Between the two cheeks that hold a robot's wrist, the forearm ends in a flat floor with a round 70 mm hole. A long driver goes through it during assembly. Afterwards the hole has to be shut, so that nothing falls into the wiring behind.

From the hole's centre, the floor reaches 48 mm to each cheek, with 4 mm radii in those corners, and about 56 mm up and down. Two M4 threads stand 44 mm above and below the centre. The wrist swings close by when fully bent, so everything, heads included, must stay within 10 mm of the floor. The closure carries no load and comes off rarely. We need 1,000 a year, for dry halls.

All this part does is cover a hole, so it is a flat piece of 2 mm DC01, laser cut, tumbled and powder coated.

It measures 82 across and 100 high, with 10 mm corners. Across, that laps the 70 mm hole by 6 mm each side and stays 7 mm off the cheeks, clear of their corner radii. In height it runs 6 mm past the screw centres. Two 4.5 mm holes match the threads.

With button heads the whole thing stands 4.2 mm off the floor, less than half of what the wrist leaves. Two screws are enough for a stiff little plate without load.

CAD program (FreeCAD, mm):

```python
"""Crotch plate."""

import FreeCAD as App
import Part
from FreeCAD import Vector

CLEARANCE = {3: 3.4, 4: 4.5, 5: 5.5, 6: 6.6, 8: 9, 10: 11}

CROTCH_BOLTS = [(0, -44), (0, 44)]

width, length, thickness = 82, 100, 2
corner_radius = 10

sheet = Part.makeBox(width, length, thickness, Vector(-width / 2, -length / 2, 0))
corners = [e for e in sheet.Edges if e.BoundBox.ZLength > thickness / 2]
sheet = sheet.makeFillet(corner_radius, corners)

for u, v in CROTCH_BOLTS:
    sheet = sheet.cut(Part.makeCylinder(CLEARANCE[4] / 2, thickness + 2, Vector(u, v, -1)))

result = sheet
Part.show(result)
```
